We need the ring that closes the top of a robot's base drum and carries the plastic ring on which its jacket turns. The drum is a stainless shell, 920 mm outside and 3 thick, and your part is joined to its top edge.

On top lies the plastic ring, 872 mm inside and 1,020 outside. Eight M6 screws come down through it on an 896 mm circle, evenly spaced with the first at 0°. They end 9 mm below the plastic ring's underside. The robot's foot is lowered in from above afterwards and needs an opening of 780 mm.

The load is small: rings, jacket, and now and then a leaning fitter. It is hosed down daily, and hands reach its rim. 20 a year.

The part joins a welded stainless shell and is hosed daily, so it is 304, cut from plate.

It is 6 mm thick. That gives an M6 screw six pitches of thread, so no nuts are needed inside the drum. The screws stand at a radius of 448 mm and the shell's inner wall at 457, which leaves 6 mm beside each screw for the weld.

The bore is 872 mm, flush with the plastic ring. It leaves 12 mm of plate inside the screw circle and passes the foot easily. The outside is 1,016 mm, so the plastic ring overhangs it by 2 mm and water drips clear of the joint.

A ring this size won't go into a tumbler. Both edges of its rim, where hands reach, get a 0.5 mm chamfer on the router instead.

CAD program (CadQuery, mm):

```python
"""Drum flange."""

import cadquery as cq

EDGE_BREAK = 0.5  # on plates that are too large to tumble
DRUM_FLANGE_T = 6
RING_R = 510
RING_BORE_R = 436
RING_BOLTS = (8, 896)  # count, bolt circle diameter

count, diameter = RING_BOLTS

result = (
    cq.Workplane("XY")
    .circle(RING_R - 2)
    .extrude(DRUM_FLANGE_T)
    .edges("%CIRCLE")
    .chamfer(EDGE_BREAK)
    .faces(">Z")
    .workplane(origin=(0, 0, DRUM_FLANGE_T))
    .hole(2 * RING_BORE_R)
    .faces(">Z")
    .workplane(origin=(0, 0, DRUM_FLANGE_T))
    .polarArray(diameter / 2, 0, 360, count)
    .hole(6)
)
```
